We need the inner front panel of a toy robot, seen through a clear chest cover. It should read as a control panel in a single colour, without paint or stickers. It also ties the front cover to the back.

Datum: middle of the body's underside on the seam; y back, z up. The face lies at y −29. Room there is 90 wide, from z 2 to 118.

- Back shell: sockets 6 across, bottoms at y −3.3, at (±20, 114) and (±10, 6); 2.9 screws from behind.
- Cover: bosses end at y −29.6, at x ±30, z 10 and 111.5; 2.2 × 9.5 screws, seated at y −34. 
- Ring gear: 69.4 across at z 64, cemented, two 1.5 pegs at x ±33.8. Loose gears roll on the face inside it.
- A 4 mm bush passes through at z 64. Its flange, at y −24.1, must not back out.

60,000 a year.

The look has to come from the shape, so this is one HIPS moulding with its relief cut into the tool. The sheet is 1.5 mm thick and 87.6 × 113.4. Plates rise 0.6, keys and lamps 1.5, and the grilles are sunk 0.4 into their plates. The plates' 0.6 is also what the cover's bosses land on.

Inside the ring the face stays flat for the loose gears. The ring itself must seat flat too, so the two small hatched plates stand at x ±35. Their lower inner corners, at x ±28.8 and z 83.9, lie 35.0 from its centre and leave it 0.3 clear; with the plates 0.5 further in, they would lie at 34.6 and reach 0.1 under its edge.

Four posts, 24 mm long, reach back to the shell. They are about 6.3 across at the root, which if solid would sink the visible face, so their screw holes run almost to the sheet. Small ears carry the sheet round the two upper posts, which overhang its top edge. Short bosses take the cover's screws. One more, round the clear hole for the bush, ends 0.25 mm from the flange and keeps it in.

The model, in CadQuery:

```python
"""Panel."""

from math import hypot, radians, tan
import cadquery as cq

FRONT = (0, -1, 0)
BACK = (0, 1, 0)
BOTH = (1, -1)
PIN_DRAFT = 0.6
WALL = 1.5
WELLS = [(x * s, z) for x, z in ((20, 114), (10, 6)) for s in BOTH]
POST_END = -3.3
POST_D = 5.8
PILOT_D = 2.3
PANEL_Y, PANEL_W, PANEL_Z = -29, 87.6, (2.6, 116)
CHEST_SCREWS = [(30 * s, z) for z in (10, 111.5) for s in BOTH]
SUN_Z = 64
RING_R = 34.7
RING_PEG_R = 33.8
SHAFT_D = 2
BUSH_WALL, FLANGE = 1, 0.8
BRACKET_Y = -23.3
SUN_BOSS_Y = BRACKET_Y - FLANGE - 0.25  # a boss of the panel keeps the sun's bush in


def slope(angle):
    return tan(radians(angle))


def peg(at, way, d, length, draft=PIN_DRAFT):
    """A boss or core pin of diameter d at its root."""
    at, way = cq.Vector(*at), cq.Vector(*way)
    if draft:
        return cq.Solid.makeCone(d / 2, d / 2 - length * slope(draft), length, at, way)
    return cq.Solid.makeCylinder(d / 2, length, at, way)


face, back = cq.Workplane("XZ", origin=(0, PANEL_Y, 0)), PANEL_Y + WALL


def rounded(spots, width, height, r, amount):
    """Plates with rounded corners, extruded from the panel's face."""
    return face.pushPoints(spots).rect(width, height).extrude(amount).edges("|Y").fillet(r)


def pair(x, z):
    return [(s * x, z) for s in BOTH]


panel = rounded([(0, sum(PANEL_Z) / 2)], PANEL_W, PANEL_Z[1] - PANEL_Z[0], 1, -WALL)
for x, z in WELLS[:2]:
    panel = panel.union(face.center(x, z).circle(3.3).extrude(-WALL))

# Low relief: two stepped bars at each top corner, the grilles' plates and the rims of the buttons and the lamp
panel = (
    panel.union(rounded(pair(25, 111.5), 34, 6.2, 1, 0.6))
    .union(rounded(pair(26.5, 104.3), 32, 6.2, 1, 0.6))
    .union(face.pushPoints(pair(35, 87.2)).rect(12.4, 6.6).extrude(0.6))  # its inner corner stays 0.3 clear of the ring gear
    .union(face.pushPoints(pair(22.6, 15.2)).rect(35, 15.4).extrude(0.6))
    .union(face.pushPoints(pair(33.4, 31)).circle(3.4).extrude(0.6))
    .union(rounded([(0, 107.2)], 16, 11.6, 4.8, 0.6))
)

# Lamps, keys, gauges and buttons
panel = (
    panel.union(rounded([(0, 107.2)], 12.4, 8.2, 3.4, 1.5))
    .union(rounded(pair(15, 111.2) + pair(23, 111.2), 5, 2.8, 1, 1.5))
    .union(rounded(pair(35.4, 111.2), 2.2, 2.8, 1, 1.5))
    .union(rounded(pair(19, 104.2) + pair(35, 104.2), 8.2, 3.8, 1.4, 1.5))
    .union(face.pushPoints(pair(39.6, 73.8)).circle(1.8).extrude(1.5))
    .union(face.pushPoints(pair(33.4, 31)).circle(2.6).extrude(1.5))
)
panel = panel.faces("<Y").edges().fillet(0.7)

for s in BOTH:
    panel = (
        panel.union(face.center(s * 28.7, 96.3).rarray(5.5, 1, 4, 1).slot2D(5.2, 1.8, 90).extrude(0.7))
        .union(face.center(s * 39.6, 65.8).rect(2.4, 11).extrude(0.7))
        .union(face.center(s * 41, 61).rect(3.6, 1.4).extrude(0.7))
    )
bars = (
    face.center(0, 29.5).rarray(2.1, 1, 21, 1).rect(1.1, 11.6).extrude(0.7)
    .union(face.center(0, 17.5).rarray(2.1, 1, 3, 1).rect(1.1, 13).extrude(0.7))
    .union(face.center(0, 99.6).rarray(2.1, 1, 4, 1).rect(1.1, 2.4).extrude(0.7))
    .cut(face.center(0, SUN_Z).circle(RING_R + 0.3).extrude(0.7))
)
panel = panel.union(bars)

# The grilles' meshes and the hatching of the two small plates
relief = cq.Workplane("XZ", origin=(0, PANEL_Y - 0.6, 0))
mesh = [
    (s * (7.1 + 3.1 * i), 9.8 + 3.6 * j)
    for s in BOTH
    for i in range(11)
    for j in range(4)
    if hypot(7.1 + 3.1 * i - CHEST_SCREWS[0][0], 9.8 + 3.6 * j - CHEST_SCREWS[0][1]) > 5
]
hatching = cq.Sketch().push([(s * 35 + 2.2 * (i - 1.5), 87.2) for s in BOTH for i in range(4)]).rect(1, 4.6, angle=-25)
panel = panel.cut(relief.pushPoints(mesh).rect(2.1, 2.6).extrude(-0.4))
panel = panel.cut(relief.placeSketch(hatching).extrude(-0.4))

# Posts for the back's screws, bosses for the cover's, and a clear way for the sun's bush
for x, z in WELLS:
    panel = panel.union(peg((x, back, z), BACK, POST_D + 0.55, POST_END - back))
    panel = panel.cut(peg((x, POST_END, z), FRONT, PILOT_D, POST_END - back - 0.6, 0.5))
for x, z in CHEST_SCREWS:
    panel = panel.union(peg((x, back, z), BACK, 4.8, 3.4))
    panel = panel.cut(peg((x, PANEL_Y - 1, z), BACK, 1.75, 7, 0))
panel = panel.union(peg((0, back, SUN_Z), BACK, 6.8, SUN_BOSS_Y - back))
panel = panel.cut(peg((0, PANEL_Y, SUN_Z), BACK, SHAFT_D + 2 * BUSH_WALL + 0.6, SUN_BOSS_Y - PANEL_Y, 0))
for s in BOTH:
    panel = panel.cut(peg((s * RING_PEG_R, PANEL_Y, SUN_Z), BACK, 1.6, WALL, 0))

result = panel
```
